- Lower half of the housing of a small infrared sensing head. It carries the circuit board and, with an upper half, holds four lamps.
- Datum: centre of the head in plan; z = 0 on the top of the mounting foot below.
- Lamps: 3 mm in diameter, axes at z = 8.5, pointing along ±x and ±y; tips 15 mm from the centre, but 14 mm at -y. The upper half starts at z = 8.5.
- Board: 19.8 x 24 x 0.8 mm, underside at z = 5.6.
- Two 1.7 mm screws rise from the foot at (6.3, 7.8) and (-6.3, -7.8), through the board into the upper half.
- A plug of 8 x 2 mm hangs from the board at (0, -4) and passes down through the foot.
- Stray lamp light must not leave through the walls.
- The customer pulls the head off with about 10 N.
- Room: 30 x 30 mm in plan. 200,000 a year.

The lamps point four ways, so a closed housing would need side cores and threading-in. With the split on their axes, each half has plain half-round seats, 3.1 mm across, and the lamps are simply laid in. Black ABS coloured with carbon black is opaque to infrared too, which many dyed blacks are not; it keeps stray light inside and moulds well as an open tray.

The tray is 27.6 mm long and 28 mm wide over its side lamp seats, with walls mostly of 1.1 to 1.2 mm. The end walls have 0.6 mm coves in their inside corners, and the side walls run into the floor at a radius of 1.9 mm; the corners at the lobes' floors and at the feet of the bosses are sharp. Rounded lobes give room behind the side lamps.

Two bosses, 4 mm across at the top, run from the foot to the board's underside. The screws pass through their 1.9 mm holes and clamp foot, base, board and upper half as one stack, so the pull of 10 N runs through the screws and not through a glued seam. The holes are widened below to help the screws in.

An opening of 8.4 x 2.4 mm passes the plug with 0.2 mm a side.

CAD program (CadQuery, mm):

```python
"""Turret base. Plan as in the brief; z = 61 (HEAD_Z) here is the brief's z = 0."""

import math
import cadquery as cq

WALL = 1.2
DRAFT = math.tan(math.radians(0.6))
COVE = WALL / 2
PLAY = 0.1
SHELL_CLEAR = 1.9
SHELL_BOSS = 3.8
SKIN = 1.1
HEAD_Z = 61
EYE_Z = 69.5
HEAD_TOP = 78.5
HEAD_HALF, BEZEL_T = 13.8, 1.7
HEAD_SECTION = [(11.2, HEAD_Z + 0.4), (12, EYE_Z), (11.8, 72.5)]
BEZEL_SECTION = [(11.8, HEAD_Z), (12.4, EYE_Z), (12.1, HEAD_TOP + 0.4)]
SECTION_R = 3
LOBE = [(9, -8.2), (13.4, -4), (13.4, 4.6), (9, 8.8)]
LOBE_R = 6
LOBE_H = 4.8
EMITTER_D = 3
TURRET_BOARD_Z = 66.6
TURRET_SCREWS = [(6.3, 7.8), (-6.3, -7.8)]
PLUG_Y = -4
SOCKET_SIZE = (8.4, 2.4, 4.3)


def lean(height):
    return DRAFT * height


def turned(*levels):
    """A solid of revolution about z through levels (z, diameter)."""
    profile = [(0, levels[0][0]), *((d / 2, z) for z, d in levels), (0, levels[-1][0])]
    return cq.Workplane("XZ").polyline(profile).close().revolve(360, (0, 0, 0), (0, 1, 0))


def head_slab(section, inset, y0, y1):
    """A length of the head between y0 and y1, below the lamps' axes, its ends drafted from the split."""
    whole = [*section, *((-x, z) for x, z in reversed(section))]
    outline = cq.Workplane("XZ", origin=(0, 20, 0)).polyline(whole).close()
    if inset:
        outline = outline.offset2D(-inset)
    span = (
        cq.Workplane("YZ", origin=(-20, 0, 0))
        .polyline([(y0, EYE_Z), (y0 + lean(11), EYE_Z - 11), (y1 - lean(11), EYE_Z - 11), (y1, EYE_Z)])
        .close()
        .extrude(40)
    )
    return outline.extrude(40).edges("|Y and <Z").fillet(SECTION_R - inset).intersect(span)


def lobe(inset, draft, depth):
    """The right lobe below the lamps' axes, drawn in by inset at the split and by draft more at its floor."""
    plan = cq.Wire.makePolygon([cq.Vector(x, y, EYE_Z) for x, y in LOBE], close=True)
    plan = plan.fillet2D(LOBE_R, [v for v in plan.Vertices() if v.X > 13])
    rim = plan.offset2D(-inset)[0] if inset else plan
    floor = plan.offset2D(-inset - draft)[0].translate(cq.Vector(0, 0, -depth))
    return cq.Workplane(obj=cq.Solid.makeLoft([floor, rim], True))


def head_half():
    """The hollow head below the lamps' axes."""
    bezel = head_slab(BEZEL_SECTION, 0, HEAD_HALF - BEZEL_T, HEAD_HALF)
    ear = lobe(0, 0.3, LOBE_H)
    lamp = (
        cq.Workplane("XY", origin=(0, 0, EYE_Z))
        .polyline([(12.5, 0), (12.5, 3), (13.7, 2.8), (14, 2.3), (14, 0)])
        .close()
        .revolve(180, (0, 0, 0), (-1, 0, 0))
    )
    head = (
        head_slab(HEAD_SECTION, 0, 1 - HEAD_HALF, HEAD_HALF - 1)
        .union(bezel)
        .union(bezel.mirror("XZ"))
        .union(ear)
        .union(ear.mirror("YZ"))
        .union(lamp)
        .union(lamp.mirror("YZ"))
    )

    hollow = lobe(SKIN, 0.25, LOBE_H - SKIN)
    head = head.cut(hollow).cut(hollow.mirror("YZ"))

    reach = HEAD_HALF + 1
    for plane, origin in (("XZ", (0, reach, EYE_Z)), ("YZ", (-reach, 0, EYE_Z))):
        head = head.cut(cq.Workplane(plane, origin=origin).circle((EMITTER_D + PLAY) / 2).extrude(2 * reach))

    # all the edges of the room's ends but those at its open mouth
    room = (
        head_slab(HEAD_SECTION, SKIN, WALL - HEAD_HALF, HEAD_HALF - WALL)
        .faces("<Y or >Y")
        .edges("not >Z")
        .fillet(COVE)
    )
    return head.cut(room)


def make_turret_base():
    base = head_half()
    # the boss holds its diameter at its tip, and widens toward its root
    boss_d = SHELL_BOSS + 0.2
    boss = turned((HEAD_Z, boss_d + 2 * lean(TURRET_BOARD_Z - HEAD_Z)), (TURRET_BOARD_Z, boss_d))
    bore = turned(
        (HEAD_Z, SHELL_CLEAR + 0.6),
        (HEAD_Z + 0.3, SHELL_CLEAR),
        (HEAD_Z + 1, SHELL_CLEAR),
        (TURRET_BOARD_Z, SHELL_CLEAR + 0.1),
    )
    for x, y in TURRET_SCREWS:
        base = base.union(boss.translate((x, y, 0))).cut(bore.translate((x, y, 0)))
    socket = cq.Workplane("XY", origin=(0, PLUG_Y, HEAD_Z + 1)).box(SOCKET_SIZE[0], SOCKET_SIZE[1], 2)
    return base.cut(socket)


result = make_turret_base()
```
